A litter bin rides behind the rear brush of a floor scrubber, under a sheet-metal hood. Two supports carry it; design one that serves for both. That makes 400 a year.

Datum: x = 0 on the outer face of the hood's upright rear sheet, z = 0 at the bin's underside.

- Hood: 2 mm stainless; the sheet's lower edge is at z = 11.5. It is coated after welding.
- Bin: its foot spans x = −44 to −6, and its walls flare outward by 3 degrees.
- Sump: under the bin's middle, 159 mm long and 2.5 mm deep. It must drop between the supports, which are centred 100 mm each side of the middle, and so keep the bin from sliding out sideways.
- Brush: its bristles reach back to x = −50.5 at z = 17.5, on a 58 mm radius.

Keep within 5 mm below the bin. Each support carries up to 20 N, jolts included, in dirty water.

Constant dirty water settles the material: 304 stainless, in the same 2 mm sheet as the hood, so the two weld easily. The part is a strip 40 mm wide, laser cut and bent to a J. It is coated with the hood.

The long leg rises 36 mm up the outside of the hood's rear sheet and overlaps it by 22 mm for the weld. The floor runs forward under the bin, and a 12 mm lip stops the bin from creeping into the brush. That lip clears the bristles by about 2 mm.

Two 40 mm strips on 200 mm centres leave 160 mm between them. The 159 mm sump drops in there and locks the bin until it is lifted about 3 mm.

The load sits about 25 mm from the weld, so the floor bends with 20 × 25 / (40 × 2² / 6) = 19 MPa.

The part in CadQuery (millimetres):

```python
"""Bin cradle, drawn from the machine's datum: the outer face of the hood's rear sheet is at x = 357.5, the bin's underside at z = 68.5.
y = 0 is the middle of the strip's width."""

import cadquery as cq

FREE_SIDE = 0.2  # a formed wall comes out this much fuller on the side away from its tool
HOOD_X = (102, 357.5)
HOOD_T = 2
BIN_X = (309.5, 355)
BIN_Z = (68.5, 138)
CRADLE_W = 40

foot = BIN_Z[0] - FREE_SIDE / 2 - HOOD_T
front, rear = BIN_X[0] - 1, HOOD_X[1] + HOOD_T

cradle = (
    cq.Workplane("XZ")
    .polyline(
        [
            (front, foot + 12),
            (front, foot),
            (rear, foot),
            (rear, foot + 36),
            (rear - HOOD_T, foot + 36),
            (rear - HOOD_T, foot + HOOD_T),
            (front + HOOD_T, foot + HOOD_T),
            (front + HOOD_T, foot + 12),
        ]
    )
    .close()
    .extrude(CRADLE_W / 2, both=True)
)

# bent at an inside radius of the sheet's thickness
cradle = cradle.edges("|Y").edges(">>Z[1]").fillet(HOOD_T)
cradle = cradle.edges("|Y").edges("<Z").fillet(2 * HOOD_T)

result = cradle
```
